- One of two parallel beams that carry a travelling carriage on a panel loader.
- Datum: middle of the beam and of its section; x along it, y away from the other beam, z up.
- Ends: butt against cross tubes 200 mm high, with 3,250 mm between them.
- Top: a strip 2,440 × 40 mm, centred at x = -60, y = -20, seats a profile rail. The rail has 41 M6 screws at 60 mm pitch on the strip's centre line.
- Also on top, end stops 20 mm thick at y = -20.
- Inner face: shock absorber brackets at x = -999 and 1,199; 6 kN along x, 95 mm from the face.
- Outer face: five cable tray brackets at 600 mm pitch.
- Load: 1,600 N rolling along the rail; sag no more than 0.5 mm.
- Indoors, 30 a year.

Sag decides the section. A rectangular tube of 100 × 200 × 6 mm has about 17.3 × 10⁶ mm⁴, so 1,600 N at mid-span bends it 1,600 × 3,250³ / (48 × 210,000 × 17.3 × 10⁶) = 0.3 mm. The same tube only 150 mm high would sag 0.6 mm and miss the limit.

The 100 mm width leaves a flat top out to 41 mm from the centre. The rail strip's edge comes to 40 mm, so the strip lies wholly on the flat and not on the rounded corner.

S235 tube is sawn to 3,250 mm and welded between the cross tubes. The 41 M6 holes are made only after the strip is welded on, through strip and wall together. They then follow the finished rail seat, and drill and tap can run right through.

The model, in OpenSCAD:

```openscad
// Rear beam.

$fn = 96;
eps = 0.01;

function row(count, pitch, middle = 0) =
    [for (k = [0 : count - 1]) middle + (k - (count - 1) / 2) * pitch];

PORTAL_X = 1650;
POST = 150;
TUBE_CORNER = 1.5;      // outer radius of EN 10210 tube, in walls
BRIDGE_W = 720;
BEAM_W = 100;
BEAM_H = 200;
BEAM_WALL = 6;          // wall
BRIDGE_END = PORTAL_X + POST / 2;
BEAM_L = 2 * (BRIDGE_END - BEAM_W);
BEAM_Y = (BRIDGE_W - BEAM_W) / 2;
RAIL_PITCH = 60;
TRAVEL_X = [-1010, 890];
MID_X = (TRAVEL_X[0] + TRAVEL_X[1]) / 2;
RAIL_Y = 290;
TRAVERSE_HOLES = 41;

TRAVERSE_RAIL_HOLES = row(TRAVERSE_HOLES, RAIL_PITCH, MID_X);

module drill(mouths, d, depth) {
    for (mouth = mouths)
        translate(mouth - [0, 0, depth + eps])
            cylinder(d = d, h = depth + 2 * eps);
}

module rounded_rectangle(w, h, r) {
    offset(r = r)
        square([w - 2 * r, h - 2 * r], center = true);
}

module tube_section(w, h, wall) {
    difference() {
        rounded_rectangle(w, h, TUBE_CORNER * wall);
        rounded_rectangle(w - 2 * wall, h - 2 * wall, (TUBE_CORNER - 1) * wall);
    }
}

difference() {
    rotate([90, 0, 90])
        linear_extrude(height = BEAM_L, center = true)
            tube_section(BEAM_W, BEAM_H, BEAM_WALL);
    drill([for (x = TRAVERSE_RAIL_HOLES) [x, RAIL_Y - BEAM_Y, BEAM_H / 2]], 6, BEAM_WALL);      // tapped with the strip
}
```
